A glass lifter's two vacuum pads hang on one square beam and can be bolted on further out. A pair of these parts straddles the beam and carries each pad's swivel disc.

- Beam: 50 mm square, with cross holes for M10 bolts, 70 mm apart.
- The disc's back face lies 78 mm from the beam's centre line; it is steel, 150 mm across there.
- The glass lies 168 mm from the beam's centre line. Each pad carries half of 800 kg, in any direction.
- The pair must slide along the beam when its bolts are out.
- Outdoors, often re-bolted. 480 a year.

Half the pane, 3.9 kN at 168 mm, twists each pad with 660 N m about the beam. Two plates, one on each side of the beam, take that as push and pull: their middles are 59 mm apart, so each gets 11 kN. Across the bolt line a plate of 110 × 8 mm has 712 mm² left, and 16 MPa. Each hole bears 5.6 kN, or 70 MPa. A sideways load also bends them over the 53 mm between beam and disc: 1.96 kN × 53 mm each, over 1,173 mm³, is 89 MPa.

The plates are laser-cut S355, welded to the disc on their straight edge and painted. At 110 mm wide they stay well inside the disc's 150 mm, with room for the weld. The two 10.5 mm holes lie 78 mm from that edge, with 20 mm of plate beyond them. The outer corners are rounded to 15 mm, since hands work there.

The model, in build123d:

```python
"""Saddle cheek. y = 0 is the edge that is welded to the disc; the beam's centre line lies at y = -78. HUB_Y and SWIVEL_Y count from the lifter's swing axis, behind the beam."""

import math
from math import cos, sin
from build123d import *

HUB_Y = 185
HUB_T = 12
BEAM = 50
BEAM_Y = HUB_Y + HUB_T + BEAM / 2
SADDLE_T, SADDLE_BOLTS = 8, (-35, 35)
SWIVEL_Y = 300


def contour(*circles):
    """The face inside a belt laid anticlockwise round circles (x, y, r): r 0 is a corner, and a negative r a hollow."""
    circles = [(*c, 0)[:3] for c in circles]
    runs = []
    for (ax, ay, ar), (bx, by, br) in zip(circles, circles[1:] + circles[:1]):
        turn = math.atan2(by - ay, bx - ax) + math.asin((ar - br) / math.hypot(bx - ax, by - ay))
        way, out = Vector(cos(turn), sin(turn)), Vector(sin(turn), -cos(turn))
        runs.append((Vector(ax, ay) + out * ar, Vector(bx, by) + out * br, way))
    edges = []
    for (_, end, way), (start, stop, _) in zip(runs[-1:] + runs, runs):
        if (end - start).length > 1e-6:
            edges.append(Edge.make_tangent_arc(end, way, start))
        edges.append(Edge.make_line(start, stop))
    return Face(Wire(edges))


def outline(*corners, r=0):
    """The face inside corners (x, y) or (x, y, radius); r rounds those that name no radius."""
    corners = [(*c, r)[:3] for c in corners]
    if sum(a[0] * b[1] - a[1] * b[0] for a, b in zip(corners, corners[1:] + corners[:1])) < 0:
        corners.reverse()
    circles = []
    for before, (x, y, radius), after in zip(corners[-1:] + corners, corners, corners[1:] + corners[:1]):
        here = Vector(x, y)
        a, b = (Vector(*before[:2]) - here).normalized(), (Vector(*after[:2]) - here).normalized()
        centre = here + (a + b) * (radius / abs(a.cross(b).Z)) if radius else here
        circles.append((centre.X, centre.Y, radius if b.cross(a).Z > 0 else -radius))
    return contour(*circles)


def holes(points, d, depth=80, on=Location()):
    """Holes through what lies within depth of a plane."""
    with Locations(*[on * Pos(*p) for p in points]):
        Cylinder(d / 2, 2 * depth, mode=Mode.SUBTRACT)


back = BEAM_Y - SWIVEL_Y
with BuildPart() as plate:
    extrude(outline((-55, back - 20, 15), (55, back - 20, 15), (55, 0), (-55, 0)), SADDLE_T)
    holes([(x, back) for x in SADDLE_BOLTS], 10.5)

result = plate.part
```
